- One finger of a robot's parallel gripper; it takes small parts from above.
- Datum: top middle of the jaw's mounting face, z up.
- The face is 14 mm wide and 18 mm high, with M4 threads on its middle line at z = -5.5 and -14.
- A rubber pad, 25 x 8 x 1 mm, is stuck on the gripping side. Its face must end flush with the jaw's side, 7 mm from the middle, so that the gripper closes fully.
- The finger must reach at least 28 mm below the jaw.
- Load: 140 N of grip, at worst at the tip.
- Dry, indoors; it may bump into benches and is then replaced.
- 100 a year.

A finger that gets bent in a crash should be cheap and quick to remake, so it's a flat bar, laser cut from 8 mm aluminium 6061. The 8 mm match the pad's width.

It is 12 mm wide. With the 1 mm pad on one side, the gripping face comes out flush with the jaw. It ends at z = -50, 32 mm below the jaw, which leaves the pad its full 25 mm near the tip.

The weakest place is the lower screw hole. At the tip, 140 N on a lever of 36 mm gives 5,040 N mm, and the drilled section of 182 mm³ sees 28 MPa. A thinner finger would hold too, but the pad would overhang.

Two 4.5 mm holes take M4 screws. Corners are rounded to 2 mm, so they don't scratch parts, and the finger is tumbled and anodised.

The model, in FreeCAD:

```python
"""Finger."""

import FreeCAD as App
import Part
from FreeCAD import Vector

JAW = (20, 14, 18)
FINGER_T = 8
FINGER_LONG = 50
FINGER_SCREW_Z = (-5.5, -14)
FINGER_PAD = 1
CLEAR = {2: 2.4, 3: 3.4, 4: 4.5, 5: 5.5, 6: 6.6, 8: 9, 10: 11}


def finger_holes():
    return [
        Part.makeCylinder(CLEAR[4] / 2, FINGER_T + 1, Vector(-0.5, 0, z), Vector(1, 0, 0))
        for z in FINGER_SCREW_Z
    ]


half = JAW[1] / 2 - FINGER_PAD
finger = Part.makeBox(FINGER_T, 2 * half, FINGER_LONG - 1, Vector(0, -half, -FINGER_LONG))
corners = [e for e in finger.Edges if abs(e.CenterOfMass.x - FINGER_T / 2) < 1e-6]
finger = finger.makeFillet(2, corners)
finger = finger.cut(finger_holes())

result = finger
Part.show(result)
```
